Line and load conductors are clamped to a pole-top fuse by a two-piece clamp on one 3/8 inch carriage bolt. This is the piece next to the fuse's terminal.

Requirements, with the bolt axis as datum and y across the conductors:
- One design serves both terminals. One is a strip 28.5 mm wide, its edges 14.25 mm from the bolt. The other has a 5.7 mm square hole 17 mm from the bolt. The clamp must not turn on either.
- The loose upper jaw has grooves at y = −9.4 for conductors of 13 to 44 mm² (up to 8.6 mm thick) and at y = 12.5 for 34 to 127 mm² (up to 14.6 mm).
- That jaw ends in tongues, 11 mm wide at the thin side and 16 mm at the thick side. It may rock but not turn.
- Conductors must not slip out sideways.
- Each lead pulls with 100 N. 20 A, outdoors, copper or aluminium strands.
- 40,000 a year.

Turning is the main risk with a single bolt, so one peg answers both terminals. It is 5 mm square and stands 17 mm from the bolt. It enters the hole of one strip, and on the other lies just outside the edge, 0.25 mm clear.

The body is a 7 mm plate of cast aluminium bronze, tinned so that it suits either conductor metal. Its grooves have radii of 4.5 and 7.5 mm, for the thickest conductor of each range. They are only 1.5 and 2.7 mm deep, so the thinnest conductors still stand proud and are gripped.

Four horns rise 9.5 mm above the plate. They keep the conductors between themselves and the bolt, and they flank the jaw's tongues, so the jaw can rock but not turn. Peg, horns and the square bolt opening all have 2° of draft along the bolt and come straight from the sand mould.

The part in FreeCAD (millimetres):

```python
"""Connector body."""

import math

import FreeCAD as App
import Part
from FreeCAD import Vector

DRAFT = 2
SQUARE_HOLE = 10.3
CLAMP_T = 7
GROOVES = ((-9.4, 4.5, 1.5), (12.5, 7.5, 2.7))
CLAMP_PLAN = [(-12.5, -18, 2), (12.5, -18, 2), (16, 24.5, 2), (-16, 24.5, 2)]
CLAMP_HORNS = ((6.2, 11.8, -17.6, -14), (8.7, 14.8, 20.3, 24))  # conductors of 8.6 and 14.6 pass between them and the bolt
PEG_Y, PEG, PEG_H = 17, 5, 3.5  # stands in the lower terminal's hole, or beside the upper one's edge


def outline(corners, z, inset):
    """The wire at z around counterclockwise corners (x, y, radius), moved in by inset."""
    points = [Vector(x, y, z) for x, y, radius in corners]
    up = Vector(0, 0, 1)
    arcs = []
    for i, (x, y, radius) in enumerate(corners):
        corner = points[i]
        n1 = (corner - points[i - 1]).cross(up).normalize()
        n2 = (points(i + 1) if callable(points) else points[(i + 1) % len(points)]).sub(corner).cross(up).normalize()
        centre = corner - (n1 + n2) * (radius / (1 + n1.dot(n2)))
        middle = (n1 + n2).normalize()
        r = radius - inset
        arcs.append((centre + n1 * r, centre + middle * r, centre + n2 * r))
    edges = []
    for i, arc in enumerate(arcs):
        edges.append(Part.Arc(*arc).toShape())
        edges.append(Part.LineSegment(arc[2], arcs[(i + 1) % len(arcs)][0]).toShape())
    return Part.Wire(edges)


def box_outline(x0, x1, y0, y1, radius):
    return [(x0, y0, radius), (x1, y0, radius), (x1, y1, radius), (x0, y1, radius)]


def raised(corners, start, end):
    """An outline in xy extruded from z = start to end, leaning in by DRAFT."""
    inset = abs(end - start) * math.tan(math.radians(DRAFT))
    return Part.makeLoft([outline(corners, start, 0), outline(corners, end, inset)], True, True)


def square(x, y, size):
    return box_outline(x - size / 2, x + size / 2, y - size / 2, y + size / 2, 0.8)


def grooves(face, way):
    """Sunk into the jaw's face at that z, which looks up (way 1) or down."""
    return [Part.makeCylinder(r, 80, Vector(-40, y, face + way * (r - depth)), Vector(1, 0, 0)) for y, r, depth in GROOVES]


part = raised(CLAMP_PLAN, 0, CLAMP_T)
for groove in grooves(CLAMP_T, 1):
    part = part.cut(groove)
part = part.fuse(raised(square(0, PEG_Y, PEG), 0, -PEG_H))
for way in (1, -1):  # horns keep the conductor in and the keeper from turning
    for x0, x1, y0, y1 in CLAMP_HORNS:
        part = part.fuse(raised(box_outline(*sorted((way * x0, way * x1)), y0, y1, 1), CLAMP_T - 1, CLAMP_T + 9.5))
part = part.cut(raised(square(0, 0, SQUARE_HOLE + 1), CLAMP_T, 0))

result = part.removeSplitter()
Part.show(result)
```
